Ahead of a floor scrubber's 650 mm wide pad, clean water has to be spread on the floor across the pad's width, at 0.9 to 2.8 litres a minute. With the deck's front edge, top face and centre line as datum, the valve's push-in outlet for 10 mm tube faces left, 80 mm behind the edge and 11 up, and the tube seats at 184 left of centre; three clips hold a 10 mm tube 5 behind the edge and 11 up, at 157 left, 22 right and 202 right, and the deck's top is 77 above the floor in work. The head of an M6 cap screw stands 6 high on the deck, 250 left of centre and 70 behind the edge. The water carries detergent, the bar must come off for cleaning, and 100 are built a year.

One bent tube does the piping and the spraying. It is 304 stainless, 10 × 1 mm, which fits the valve's outlet and the clips and resists detergent. From the valve it runs left, turns forward and then back across the deck in two bends of 25 mm radius. A push-on cap closes the far end, so it can be flushed.

The leg between the bends leans at 45°, to pass the cap screw. With two square bends, the one next to the valve would lie on the screw: the tube's underside is 6 above the deck, and so is the top of the head. The leaning leg's centre line passes 14.1 from the screw's, which leaves 4.1 between tube and head in plan. To come off, the bar is first swung up out of its clips, about the valve's outlet, and then drawn left over the head.

Eleven 1.5 mm jets, 45 mm apart, point forward and 40° down. Together they have 19 mm² against the bore's 50, so the flow stays fairly even along the bar.

The bar is shorter than the pad, so the jets fan out, up to 50° in plan at the ends. At full flow they leave at 2.4 m/s, and the outer ones land about 295 mm from the centre; at low flow, about 270. The pad has to spread water over the last strip, which is to be tested.

CAD program (CadQuery, mm):

```python
"""Spray bar, drawn in its place on the machine with the deck raised.

+x is left, -y is forward and x = 0 is the centre line; the deck's front edge lies at y = -535, and its top at z = 142.
"""

import math

import cadquery as cq

SPRAY_D, SPRAY_Y, SPRAY_Z, SPRAY_R, SPRAY_XS, VALVE_AT = 10, -530, 153, 25, (-245, 295), (172, -455)
JET_D = 1.5
JET_X = 225
JET_DIP = 40
JET_SPLAY = 50
SPRAY_WALL = 1


def bent_tube(points, radius, d, wall):
    path = cq.Wire.makePolygon([cq.Vector(*p) for p in points]).fillet(radius)
    return cq.Workplane("YZ", origin=points[0]).circle(d / 2).circle(d / 2 - wall).sweep(path)


def jet(x):
    """A drill from the bar's axis, dipped forward and splayed outward."""
    dip, splay = math.radians(JET_DIP), math.radians(JET_SPLAY * x / JET_X)
    direction = cq.Vector(math.cos(dip) * math.sin(splay), -math.cos(dip) * math.cos(splay), -math.sin(dip))
    return cq.Solid.makeCylinder(JET_D / 2, SPRAY_D - 2, cq.Vector(x, SPRAY_Y, SPRAY_Z), direction)


LEG_X = SPRAY_XS[1] - (VALVE_AT[1] - SPRAY_Y)  # the leg leans at 45 degrees, and so passes the screw head at (250, -465)
SPRAY_PATH = [*[(x, SPRAY_Y, SPRAY_Z) for x in SPRAY_XS], (LEG_X, VALVE_AT[1], SPRAY_Z), (VALVE_AT[0] + 12, VALVE_AT[1], SPRAY_Z)]

bar = bent_tube(SPRAY_PATH, SPRAY_R, SPRAY_D, SPRAY_WALL)
for x in range(-JET_X, JET_X + 1, 45):
    bar = bar.cut(cq.Workplane(obj=jet(x)))

result = bar
```
